With its lid on, this cup is the float that keeps a pool cleaner's head upright: it must lift at least 0.25 N, stay dry at 3 m depth and never come out of its frame. It is pushed, closed end first, into a pocket of 56.2 × 28.2 mm, 30 mm deep, whose long walls each carry a ridge 16 mm long, 2.4 mm wide and 0.8 mm high, its middle 15 mm from the closed face. The lid is a 2 mm plate with a 0.3 mm weld ridge and a spigot of 51.85 × 23.85 mm that enters the mouth by about 2 mm; 50,000 a year, in sun and chlorinated water.

A float lives on its air, so I fill the pocket: 56 × 28 mm outside and 27.7 mm deep, which leaves room for lid and ridge. With 2 mm walls the closed float holds about 31 cm³ of air and lifts 0.3 N. At 3 m the water presses with 0.3 bar, and the long sides, 52 × 26 mm inside and thinnest at their grooves, see about 3 MPa.

ASA stands the sun and welds ultrasonically to a lid of the same plastic. The cup is injection moulded, parted at its rim, with 0.55° of draft inside and out.

A groove in each long side takes the pocket's ridge, and each needs a slide in the mould. About 1.4 mm of wall is left behind it. The closed end has a ramp of 0.6 × 3 mm all round, so that it enters between the ridges and parts them under a hand's push.

The model, in build123d:

```python
"""Float case."""

from build123d import *

CORE_DRAFT = 0.55  # degrees, inside and out
POCKET_WIDTH = 30
FLOAT_SIZE = (56, 28)
POCKET_PLAY = 0.1
CATCH_LENGTH, CATCH_HEIGHT, CATCH_WIDTH = 16, 0.8, 2.4
CASE_WALL = 2
LID_THICK = 2
WELD_RIDGE = 0.3
CASE_DEPTH = POCKET_WIDTH - LID_THICK - WELD_RIDGE
CASE_LEAD, CASE_LEAD_LENGTH = 0.6, 3  # the ramp round the closed end, which parts the pocket's catches under a hand's push


def both_sides(points):
    return points + [(x, -y) for x, y in reversed(points)]


def catches(wall, length, grown=0.0):
    """The two ridges that stand in from a pocket's long walls and snap into a case's grooves."""
    half = CATCH_WIDTH / 2 + grown
    with BuildPart() as ridges:
        with BuildSketch(Plane.YZ):
            Polygon(*both_sides([(wall - CATCH_HEIGHT, half - 0.15), (wall - CATCH_HEIGHT + 0.15, half), (wall + 0.6, half)]), align=None)
            mirror(about=Plane.YZ)
        extrude(amount=length / 2, both=True)
    return ridges.part


def case_room(size):
    with BuildPart() as room:
        with BuildSketch(Plane.XY.offset(CASE_DEPTH)):
            RectangleRounded(*(side - 2 * CASE_WALL for side in size), 1)
        extrude(amount=CASE_WALL - CASE_DEPTH, taper=CORE_DRAFT)
    return room.part


size = FLOAT_SIZE

with BuildPart() as shell:
    with BuildSketch(Plane.XY.offset(CASE_DEPTH)):
        RectangleRounded(*size, 1.5)
    extrude(amount=-CASE_DEPTH, taper=CORE_DRAFT)
    closed_face = shell.faces().sort_by(Axis.Z)[0]
    chamfer(closed_face.edges(), CASE_LEAD, CASE_LEAD_LENGTH, reference=closed_face)
    add(case_room(size), mode=Mode.SUBTRACT)
    with Locations((0, 0, POCKET_WIDTH / 2)):
        add(catches(size[1] / 2 + POCKET_PLAY - 0.05, CATCH_LENGTH + 1, 0.1), mode=Mode.SUBTRACT)

result = shell.part
```
